- Purpose: to keep a stack of six upright plates, the nose of a toy car, from spreading where the front axle passes through, and to keep the axle centred in it.
- Datum: x from the stack's centreline, z up from its underside.
- Stack: 18 mm wide, up to 18.6 mm with thick sheet. A notch across its top is 3.1 mm long fore and aft, with its bottom at z 13.5; the top beside it is at z 16.5.
- Axle: a flat bar 3 mm thick, centred at z 5.25. It is solid for 19.4 mm about the centre. Beyond that, on each side, is an opening 4 mm long fore and aft, which narrows to 1.2 mm over the next 25.3 mm.
- A child fits it from above by hand, and it must stay on.
- Dry rooms; 5,000 a year.

The axle has an opening on each side of the stack, so one piece can reach down through both and catch under the solid middle. That makes an inverted U, laser cut from 3 mm poplar plywood, which fits the 3.1 mm notch. The face grain runs along the legs, because they bend.

The opening is 18.6 mm wide for the thickest stack. The top bar is 3 mm high and lies flush in the notch. The legs are 3 mm wide; at their outer faces the axle's openings still measure 3.7 mm.

A recess of 19.34 x 3.25 mm in the legs' inner edges takes the axle's middle with a light 0.06 mm grip, which centres it. Below the recess the legs stand 0.4 mm under the axle on each side. Ramps of 0.6 x 1.2 mm at the tips spread them during fitting. The strain is estimated at 0.4 %, still to be tested.

CAD program (OpenSCAD, mm):

```openscad
// Collar, drawn flat: y here is the brief's z, up from the stack's underside; the thickness lies along z.

$fn = 96;

T = 3; // every slot and stack follows this: set it to the measured batch of sheet
SPREAD = 0.1; // the sheets of a batch are sorted to T within this
SLOT = T + SPREAD; // the room for one plate; a stack has it for each of its plates
LIGHT_GRIP = 0.06;
GAP = 0.25; // at each cut edge that only guides or passes another
FRONT_D = 31;
REAR_D = 34;
WALL_H = 13.5;
FLOOR_TOP = (REAR_D - WALL_H) / 2; // height of the stack's underside above the table
NOSE_PLATES = 6;
NOSE_H = WALL_H + T;
NOSE_ROOM = NOSE_PLATES * SLOT;
FRONT_AXLE_UP = FRONT_D / 2 - FLOOR_TOP;
BARB = 0.4; // the collar's legs snap this far under the axle's bridge
BARB_LEAD = [0.6, 1.2]; // the ramps at their tips
BRIDGE = NOSE_ROOM + 2 * BARB;
eps = 0.01;

// The lead-in of an open notch.
module mouth(width, flare, depth) {
    half = width / 2;
    polygon([
        [-half - flare, -eps],
        [half + flare, -eps],
        [half + flare, 0],
        [half, depth],
        [-half, depth],
        [-half - flare, 0]
    ]);
}

module collar() {
    linear_extrude(T)
        difference() {
            translate([-NOSE_ROOM / 2 - T, 0])
                square([NOSE_ROOM + 2 * T, NOSE_H]);
            translate([-NOSE_ROOM / 2, -eps])
                square([NOSE_ROOM, NOSE_H - T + eps]);
            // the axle's bridge snaps in here
            translate([0, FRONT_AXLE_UP])
                square([BRIDGE - LIGHT_GRIP, T + GAP], center = true);
            mouth(NOSE_ROOM, BARB_LEAD[0], BARB_LEAD[1]);
        }
}

collar();
```
